We need the outlet connection of a high-purity gas regulator. One end is butt-welded to a body spigot of 12.7 mm outside and 9.4 mm bore. Take that weld face as datum. The other end is a 1/2 inch male face seal: a round bead on a 14.5 mm circle with its crest at 35.5 mm, a 10.2 mm bore there, and a 7/8-14 UNF thread for the customer's nut. The nut needs free room back to 16.5 mm from the datum.

The gas is below 10 bar, sometimes vacuum, and must meet no thread. Fitters tighten the nut hard with two spanners, and that torque must not reach the weld. Surfaces in the gas are to be Ra 0.25 µm. Quantity: 3,000 a year.

Gas purity and the weld both point to 316L. I turn it from 23.8 mm hexagon bar, so the spanner flats come with the stock and nothing is milled. The hexagon is 6.35 mm long and ends at 16.5 mm, where the nut's room begins. A second spanner there keeps the tightening torque off the weld.

The weld end copies the spigot, 12.7 by 9.4 mm, so both edges melt evenly without filler. The 10.2 mm bore runs 20 mm in from the bead and narrows to 9.4 inside the hexagon, where there is plenty of metal.

The sealing bead is 0.5 mm high and rounded, so it presses a clean line into the gasket. Behind it a plain 19.4 mm nose leads the nut on, and a 3.15 mm relief ends the thread before the hexagon. The gas side is polished and electropolished.

The model, in CadQuery:

```python
"""Male end."""

from math import cos, radians, tan
import cadquery as cq

EDGE, DRILL_POINT = 0.4, 118  # broken edges, and the floors of drilled holes
WELD_Y = 31
FACE_TO_FACE = 133
END_L = FACE_TO_FACE / 2 - WELD_Y
TUBE_D = 12.7
BORE_D = 10.2
WELD_BORE, BORE_L = 9.4, 20  # the bore is narrower at the welds than at the sealing faces
BEAD_D, BEAD_W, BEAD_H = 14.5, 2.6, 0.5
SEAL_THREAD, SEAL_PITCH, SEAL_RELIEF = 22.23, 1.814, 3.15
NOSE_D, NOSE_L, MALE_L, MALE_AF, MALE_HEX = 19.4, 4.8, 19, 23.812, 6.35


def rod(d, z0, z1):
    """A round step on the axis."""
    return cq.Workplane("XY", origin=(0, 0, z0)).circle(d / 2).extrude(z1 - z0)


def drilled(z, d, depth):
    """A hole down from z that ends in the drill's point."""
    r, floor = d / 2, z - depth
    tip = floor - r / tan(radians(DRILL_POINT / 2))
    return (
        cq.Workplane("XZ")
        .polyline([(0, z), (r, z), (r, floor), (0, tip)])
        .close()
        .revolve(360, (0, 0), (0, 1))
    )


def corners(af):
    return af / cos(radians(30))


def hexagon(af, z0, z1, low=2 * EDGE, high=2 * EDGE):
    """A hexagon whose corners are turned back by low and high, at 30 degrees."""
    r, slope = corners(af) / 2, tan(radians(30))
    turned = (
        cq.Workplane("XZ")
        .polyline([(0, z0), (r - low, z0), (r, z0 + low * slope), (r, z1 - high * slope), (r - high, z1), (0, z1)])
        .close()
        .revolve(360, (0, 0), (0, 1))
    )
    return cq.Workplane("XY", origin=(0, 0, z0)).polygon(6, 2 * r).extrude(z1 - z0).intersect(turned)


def bead():
    """The round sealing bead of a face seal."""
    r, z = BEAD_D / 2, END_L - BEAD_H
    return (
        cq.Workplane("XZ")
        .moveTo(r - BEAD_W / 2, z)
        .threePointArc((r, END_L), (r + BEAD_W / 2, z))
        .close()
        .revolve(360, (0, 0), (0, 1))
    )


hex_z = END_L - MALE_L
nose = rod(NOSE_D, hex_z, END_L - BEAD_H).faces(">Z").edges().chamfer(EDGE)
thread = rod(SEAL_THREAD, hex_z + SEAL_RELIEF, END_L - NOSE_L).faces(">Z").edges().chamfer(0.65 * SEAL_PITCH)

result = (
    rod(TUBE_D, 0, hex_z)
    .union(hexagon(MALE_AF, hex_z - MALE_HEX, hex_z))
    .union(nose)
    .union(thread)
    .union(bead())
    .cut(rod(WELD_BORE, 0, END_L))
    .cut(drilled(END_L, BORE_D, BORE_L))
)
```
